A water valve's steel lever needs a comfortable, clearly visible cover where the hand pulls with up to 60 N. The strip is 3 mm thick and 18 mm wide. Measured from the turning axis, it is flat to 15.5 mm, climbs at 40 degrees by 15.5 mm, and runs level from about 34 mm to its tip at 106.5 mm, where the corners are rounded to 7 mm. Both bends have an inside radius of 7 mm, and the 15.5 and 34 mm are taken to where the straight runs of the strip's middle line would meet. The covered lever may reach 120 mm out and stand 26 mm above the underside of the strip at the axis. The cover must not pull off in use, and the valve may carry water at 120 °C. 200,000 a year are needed.

Soft PVC, in red, is warm to the touch, easy to see and cheap. It is moulded straight over the plated lever, so there is no sleeve to push on or glue.

A wall of 1.5 mm on each face of the strip gives a section of 21 x 6 mm and brings the lever's reach to 108 mm and its top to 20 mm, both inside the limits. The long edges are rounded to 2.5 mm for the hand.

The cover starts 23.5 mm from the axis, on the slope. It therefore wraps the upper bend as well as the level part, and that bend keeps it from sliding off the tip. The edge of its mouth is rounded to 0.8 mm. How the soft PVC lasts on a valve that stands at 120 °C has to be tested.

The part in CadQuery (millimetres):

```python
"""Grip."""

from math import cos, radians, sin, tan
import cadquery as cq

STRIP_T, LEVER_W = 3, 18
REACH, TIP_R = 106.5, 7
CRANK_X, CRANK_ANGLE, CRANK_RISE, CRANK_R = 15.5, 40, 15.5, 7
GRIP_X, GRIP_WALL, GRIP_R, GRIP_LIP_R = 23.5, 1.5, 2.5, 0.8
CRANK_RUN = CRANK_RISE / tan(radians(CRANK_ANGLE))


def crank(wall=0):
    """The lever's strip, its side view thickened by wall and extruded wider than the arm. The turning axis is x = 0, and the bare strip's underside there is z = 0."""
    half = STRIP_T / 2
    bend_r, t = CRANK_R + half, half + wall
    inner, outer = bend_r - t, bend_r + t
    setback = bend_r * tan(radians(CRANK_ANGLE / 2))
    end = REACH + LEVER_W

    def low(r, angle):
        """A point on the lower bend, angle degrees round from its start."""
        a = radians(angle)
        return CRANK_X - setback + r * sin(a), half + bend_r - r * cos(a)

    def high(r, angle):
        """A point on the upper bend, angle degrees back from its end."""
        a = radians(angle)
        return CRANK_X + CRANK_RUN + setback - r * sin(a), half + CRANK_RISE - bend_r + r * cos(a)

    return (
        cq.Workplane("XZ")
        .moveTo(-LEVER_W, half - t)
        .lineTo(*low(outer, 0))
        .threePointArc(low(outer, CRANK_ANGLE / 2), low(outer, CRANK_ANGLE))
        .lineTo(*high(inner, CRANK_ANGLE))
        .threePointArc(high(inner, CRANK_ANGLE / 2), high(inner, 0))
        .lineTo(end, half + CRANK_RISE - t)
        .lineTo(end, half + CRANK_RISE + t)
        .lineTo(*high(outer, 0))
        .threePointArc(high(outer, CRANK_ANGLE / 2), high(outer, CRANK_ANGLE))
        .lineTo(*low(inner, CRANK_ANGLE))
        .threePointArc(low(inner, CRANK_ANGLE / 2), low(inner, 0))
        .lineTo(-LEVER_W, half + t)
        .close()
        .extrude(LEVER_W, both=True)
    )


def make_lever(start=0, wall=0):
    """The lever's arm from x = start to its rounded tip, thickened by wall."""
    return (
        cq.Workplane("XY")
        .box(REACH + wall - start, LEVER_W + 2 * wall, 2 * CRANK_RISE, centered=(False, True, False))
        .translate((start, 0, 0))
        .edges("|Z and >X")
        .fillet(TIP_R + wall)
        .intersect(crank(wall))
    )


grip = (
    make_lever(GRIP_X, GRIP_WALL)
    .edges("(not (|Y or |Z)) or (|Y and >X)")  # outlines of the broad faces, without the mouth
    .fillet(GRIP_R)
    .faces("<X")
    .edges()
    .fillet(GRIP_LIP_R)
)

result = grip.cut(make_lever())
```
